- Closes one side of an open-bottomed box round the foot of a hanging robot. 200 a year.
- Datum: the robot's mounting face and vertical axis; depths count downward.
- It is joined for good to two parallel end panels of 2 mm stainless sheet, whose inner faces are 280 mm either side of the axis.
- Each end panel has a rim along its lower edge, turned inward to 246 mm from the axis. The rim's upper face is at a depth of 273 mm, and the bend's inside radius is 2 mm.
- The end panels reach sideways to 290 mm from the axis. The robot's foot inside reaches 172 mm.
- The beam's legs above end at a depth of 125 mm.
- No load but knocks and wiping down. Spatter, dust and oil mist.

The panel only has to close a gap and stay flat, so I use the same 2 mm stainless sheet as its neighbours, type 304. It welds to them without a change of metal and needs no paint. It is laser-cut and folded once.

The single bend makes a 34 mm lip along the lower edge. The lip stiffens the free edge and lies flat on the rims of both end panels, with its underside at 273 mm. That gives the welds an overlap instead of a butt joint.

The length is 556 mm, 2 mm short of each end panel, so the corners clear the inside radius of their bends. The upper edge starts at 126 mm, 1 mm below the beam's legs. The outer face stands 276 mm from the axis, 14 mm inside the ends of the end panels, where it is sheltered from knocks. There are no holes.

CAD program (OpenSCAD, mm):

```openscad
// Side panel. The origin is where the robot's axis meets its mounting face. z is the depth and counts downward, so the lower lip is drawn on top.

$fn = 96;

MEMBER_HALF = 280;
MEMBER_DEEP = 125;
PANEL = 2;
BOX_BOTTOM = 275;
BOX_RIM = 34;
SIDE_HALF = 276;

function arc(centre, radius, from, to, steps = $fn / 4) =
    [for (i = [0 : steps])
        let (a = from + (to - from) * i / steps)
        centre + radius * [cos(a), sin(a)]];

// Section of a sheet with one bend, in (x, z): its free ends, outer corner, thickness and inside radius.
module folded_section(start, end, corner, thick, radius) {
    centre = corner - (radius + thick) * [1, 1];
    polygon(concat(
        [[corner.x, start]],
        arc(centre, radius + thick, 0, 90),
        [[end, corner.y], [end, corner.y - thick]],
        arc(centre, radius, 90, 0),
        [[corner.x - thick, start]]
    ));
}

module side_panel() {
    rotate([90, 0, 0])
        linear_extrude(height = 2 * (MEMBER_HALF - PANEL), center = true)
            folded_section(
                start = MEMBER_DEEP + 1,
                end = SIDE_HALF - BOX_RIM,
                corner = [SIDE_HALF, BOX_BOTTOM - PANEL],
                thick = PANEL,
                radius = PANEL
            );
}

side_panel();
```
